This part joins a centrifuge's motor shaft to its removable rotor, at 15,000 rpm. Heights are in millimetres from the underside of the seated rotor's hub.

- Shaft: 10 k5, from a shoulder at −17 to its end at 0. The joint is permanent, and no pressing force may pass through the bearings.
- Rotor hub: bore 20.3, then from height 10.2 a cone at 25° to the axis, narrowing to 11.6 at 19.5. The hub's top is at 23.
- Drive: a 3 × 28 cross pin in this part enters slots 9 deep in the hub's underside.
- An M8 nut on the hub's top, tightened to 2.5 N m, holds the rotor. A rotor left standing on the pin is about 8.2 too high, and the nut must then find no thread.
- A fixed collar of 30 bore surrounds the part from −9 down.
- Torque: 180 W / 1,571 rad/s = 0.11 N m.
- Spilled samples and ethanol reach it.
- 3,000 a year.

Users lift the rotor off for washing, so it must centre well and still come free. The seat is a cone at 25° to the axis; tan 25° = 0.47 is well above the friction of metal on metal, so it can't lock. The part is turned from stainless 303, which machines freely and resists spills.

The bore is 9.98 mm for the 10 mm shaft. Heated by 230 K it grows by 10 × 17 × 10⁻⁶ × 230 = 0.039 mm, so it slides on without force and then grips.

The cross pin's hole is at height 7, clear above the bore's drilled end. Its top reaches 8.5, inside the 9 mm slots. The hole is 2.98 mm, so the pin stays put.

The M8 stud ends at height 31, only 8 mm above the hub. A rotor standing on the pin hides it. Below the thread is a 6.2 mm neck. Tightening pulls with about 2.5 / (0.2 × 0.008) = 1,560 N, or 52 MPa there.

The part in FreeCAD (millimetres):

```python
"""Drive cone. Shrunk on the motor's shaft, down to its shoulder; the drive pin passes above the shaft's end."""

import FreeCAD as App
import Part
from FreeCAD import Vector
from math import radians, tan

SHAFT_END = 10
SHAFT_TIGHT = 0.02
HUB_H = 23
CONE_D, CONE_Z, CONE_ANGLE, CONE_FOOT, CONE_TOP = 20, 10.5, 25, 17, 20.5  # too steep to lock itself
DRIVE_PIN_HOLE = 2.98
DRIVE_PIN_Z = 7
STUD_D, STUD_TOP = 8, HUB_H + DRIVE_PIN_Z + 1  # the nut finds no thread unless the rotor has dropped over the pin


def turned(points):
    """A half section (r, z) revolved about z."""
    corners = [Vector(r, 0, z) for r, z in points]
    half = Part.Face(Part.makePolygon(corners + corners[:1]))
    return half.revolve(Vector(0, 0, 0), Vector(0, 0, 1), 360)


def bore(normal, points, d, depth):
    """Holes that reach depth to both sides of a plane, to be cut from a piece."""
    return [Part.makeCylinder(d / 2, 2 * depth, p - normal * depth, normal) for p in points]


def on_cone(r):
    return r, CONE_Z + (CONE_D / 2 - r) / tan(radians(CONE_ANGLE))


seat, drill, relief = (SHAFT_END - SHAFT_TIGHT) / 2, SHAFT_END / 2 - 0.1, STUD_D / 2 - 0.9
tip = CONE_D / 2 - (CONE_TOP - CONE_Z) * tan(radians(CONE_ANGLE))
cone = turned([(seat + 0.5, -CONE_FOOT), (CONE_D / 2, -CONE_FOOT), on_cone(CONE_D / 2), on_cone(tip), (relief, CONE_TOP), (relief, HUB_H), (STUD_D / 2, HUB_H),
               (STUD_D / 2, STUD_TOP - 1), (STUD_D / 2 - 1, STUD_TOP), (0, STUD_TOP), (0, 1.3 + 0.6 * drill), (drill, 1.3), (drill, 0.5), (seat, 0.5), (seat, 0.5 - CONE_FOOT)])
cone = cone.cut(bore(Vector(1, 0, 0), [Vector(0, 0, DRIVE_PIN_Z)], DRIVE_PIN_HOLE, CONE_D))

result = cone
Part.show(result)
```
